- Driven gear of a bed actuator: turns the lead screw at 80 rpm from a motor at 1,760 rpm.
- Worm: steel, one start, right-hand, module 2, pitch diameter 12 mm, lead angle 9.6°, pressure angle 20°. Its axis crosses the wheel's at 28.31 mm.
- Hub: two steel inserts, one from each face, with 12 round lobes, 24.9 mm at the roots and 27.5 over the tips. Their flanges are 31 mm across and 12.2 mm apart.
- Torque 4.9 N m rated, 7.4 at the peak; 2 minutes on, 18 off.
- Greased, -26 to 65 °C. It should run quietly beside a patient.
- The housing's nearest inner face is 25.5 mm from the axis.
- 20,000 a year.

1,760 / 80 gives 22 teeth. With the worm's lead the pitch circle is 44.6 mm and the tip circle 48.6, which leaves 1.2 mm to the housing.

Acetal runs quietly on a steel worm and needs little grease. At the peak the teeth carry 7.4 / 0.0223 = 332 N. With 1.8 teeth in mesh I estimate 27 MPa at their roots. That will do for short runs but leaves little at 65 °C, so the hot peak load is to be tested.

Between the lobes and the tooth roots lie 6 mm of solid rim. With the teeth on top, a moulding this thick would have voids just where the stress is. I turn the blank from extruded bar, broach the lobed bore and hob the teeth on that bore, so that they run true to it.

The wheel is 12 mm wide, which leaves 0.2 mm between the flanges. The teeth are plain helical ones at the worm's lead angle, so the wheel needs no exact position along its axis.

The model, in build123d:

```python
"""Worm wheel."""

import math
from build123d import *

MODULE, TEETH, PRESSURE_ANGLE, BACKLASH = 2, 22, 20, 0.3
WORM_D = 12
LEAD_ANGLE = math.degrees(math.asin(MODULE / WORM_D))
WORM_LEAD = math.pi * MODULE / math.cos(math.radians(LEAD_ANGLE))
WHEEL_D = TEETH * WORM_LEAD / math.pi
WHEEL_LEAD = math.pi * WHEEL_D / math.tan(math.radians(LEAD_ANGLE))
WHEEL_W = 12
LOBE_ROOT_D = 25
LOBE_TIP_D = 27.6
LOBE_R = 1.6
LOBES = 12


def tan(degrees):
    return math.tan(math.radians(degrees))


def insert_lobes(less=0.0):
    root = (LOBE_ROOT_D - less) / 2
    with BuildSketch() as lobes:
        Circle(root)
        with PolarLocations(LOBE_TIP_D / 2 - LOBE_R, LOBES):
            Circle(LOBE_R - less / 2)
        fillet([v for v in lobes.vertices() if abs(math.hypot(v.X, v.Y) - root) < 1e-4], (LOBE_R + less) / 2)
    return lobes.sketch


def wheel_section():
    """Involute teeth in the wheel's middle plane, with a gap on -x."""
    pressure = math.atan(tan(PRESSURE_ANGLE) / math.cos(math.radians(LEAD_ANGLE)))
    base, root, tip = WHEEL_D / 2 * math.cos(pressure), WHEEL_D / 2 - 1.25 * MODULE, WHEEL_D / 2 + MODULE
    involute = lambda a: math.tan(a) - a
    half = lambda r: math.pi / 2 / TEETH - BACKLASH / WHEEL_D + involute(pressure) - involute(math.acos(min(base / r, 1)))
    at = lambda r, a: (r * math.cos(a), r * math.sin(a))
    radii = [root, *(base + (tip - base) * k / 4 for k in range(5))]
    with BuildSketch() as section:
        with BuildLine():
            for k in range(TEETH):
                middle, pitch = (2 * k + 1) * math.pi / TEETH, 2 * math.pi / TEETH
                Spline(*[at(r, middle - half(r)) for r in radii])
                ThreePointArc(at(tip, middle - half(tip)), at(tip, middle), at(tip, middle + half(tip)))
                Spline(*[at(r, middle + half(r)) for r in reversed(radii)])
                ThreePointArc(at(root, middle + half(root)), at(root, middle + pitch / 2), at(root, middle + pitch - half(root)))
        make_face()
    return section.face()


# Cut from extruded bar, as a rim this thick would mould with voids
twist = 360 * WHEEL_W / WHEEL_LEAD
rear = Pos(0, 0, -WHEEL_W / 2) * Rot(0, 0, -twist / 2) * wheel_section()
with BuildPart() as wheel:
    add(Solid.extrude_linear_with_rotation(rear, (0, 0, 0), (0, 0, WHEEL_W), twist))
    extrude(insert_lobes(), amount=WHEEL_W, both=True, mode=Mode.SUBTRACT)

result = wheel.part
```
